The magnets of a six-pole servo motor need a carrier that takes their torque to the shaft and closes their magnetic path.

- Shaft: seat 42.05 across, with a 12 mm key that stands 3 proud. The key lies midway between two poles.
- Magnets: 24 arcs of 52°, inner radius 45.55, glued on. They form four rings at 27.5 pitch, 110 long in all, each ring turned 2.5° from the last.
- Magnets are 3.45 thick, and a band is wound straight over them.
- Their places must be set by the core itself, without a gluing fixture.
- Torque 100 Nm peak; speed 2,000 rpm.
- Each pole carries 3.5 mWb.
- Keep the turning mass low.
- One a motor, 1,200 a year.

The field turns with the rotor, so the core sees an almost steady flux and can be solid steel. I turn it from C45, 91 mm across and 110 long, which leaves 0.05 mm under the magnets for glue. The 42.00 bore shrinks onto the shaft with 0.05 mm of interference, and the broached keyway takes the peak torque too.

Six 18.5 mm holes on a 67 circle remove 1.4 kg. They lie under the pole centres, where the flux divides and least of it runs round the core.

In each gap between magnets there is a 6 mm hole, 7 deep, for a 10 mm pin. The pins stand 3 mm out, below the magnets' outer face, and set both pitch and step. The gap is 6.4 mm wide at the core, so a 6 mm pin just fits.

The model, in FreeCAD:

```python
"""Rotor core."""

import FreeCAD as App
import Part
from FreeCAD import Vector
import math

SLIP = 0.03  # play of sliding seats
BREAK = 0.5  # lead-in chamfers
STACK_FRONT = -118
SLOTS, POLES = 36, 6
SLOT_PITCH = 360 / SLOTS
CORE_D, CORE_L, CORE_BORE = 91, 110, 42
CORE_HOLE_D, CORE_HOLE_PCD = 18.5, 67
MAGNET_RINGS = 4
RING_PITCH = CORE_L / MAGNET_RINGS
PIN_D = 6
PIN_DEPTH = 7
CORE_KEY = (12, 8, 100)
OVERCUT = 1  # how far cutting tools stand out of the surface


def polar(r, angle):
    return r * math.cos(math.radians(angle)), r * math.sin(math.radians(angle))


def drill_point(d):
    return d / 2 / math.tan(math.radians(59))


def ring(bore, outside, length, edge):
    """A plain ring from z = 0 upward, its four edges chamfered."""
    body = Part.makeCylinder(outside / 2, length).cut(Part.makeCylinder(bore / 2, length))
    rims = [e for e in body.Edges if isinstance(e.Curve, Part.Circle)]
    return body.makeChamfer(edge, rims)


def plain_hole(d, depth):
    """A blind hole from z = 0 downward, with the drill's point."""
    shank = Part.makeCylinder(d / 2, depth + OVERCUT, Vector(0, 0, -depth))
    point = Part.makeCone(0, d / 2, drill_point(d), Vector(0, 0, -depth - drill_point(d)))
    return shank.fuse(point).removeSplitter()


def radial(r, angle, z):
    """A place whose own z points away from the axis."""
    return App.Placement(Vector(*polar(r, angle), z), App.Rotation(Vector(0, 0, 1), Vector(*polar(1, angle), 0)))


MAGNET_PLACES = [(p * 360 / POLES + (k - (MAGNET_RINGS - 1) / 2) * SLOT_PITCH / MAGNET_RINGS, STACK_FRONT - (k + 0.5) * RING_PITCH) for k in range(MAGNET_RINGS) for p in range(POLES)]
PIN_PLACES = [(angle + 180 / POLES, x) for angle, x in MAGNET_PLACES]
CORE_AT = STACK_FRONT - CORE_L
CORE_KEYWAY = (CORE_KEY[0] + SLIP, CORE_BORE / 2 + 3.3)

pin = plain_hole(PIN_D, PIN_DEPTH)
core = ring(CORE_BORE, CORE_D, CORE_L, BREAK)

holes = [
    Part.makeCylinder(CORE_HOLE_D / 2, CORE_L + 2 * OVERCUT, Vector(*polar(CORE_HOLE_PCD / 2, p * 360 / POLES), -OVERCUT))
    for p in range(POLES)
]
core = core.cut(holes)

keyway = Part.makeBox(*CORE_KEYWAY, CORE_L + 2 * OVERCUT, Vector(-CORE_KEYWAY[0] / 2, 0, -OVERCUT))
core = core.cut(keyway)

pins = [pin.transformed(radial(CORE_D / 2, angle, x - CORE_AT).toMatrix()) for angle, x in PIN_PLACES]
core = core.cut(pins)

result = core
Part.show(result)
```
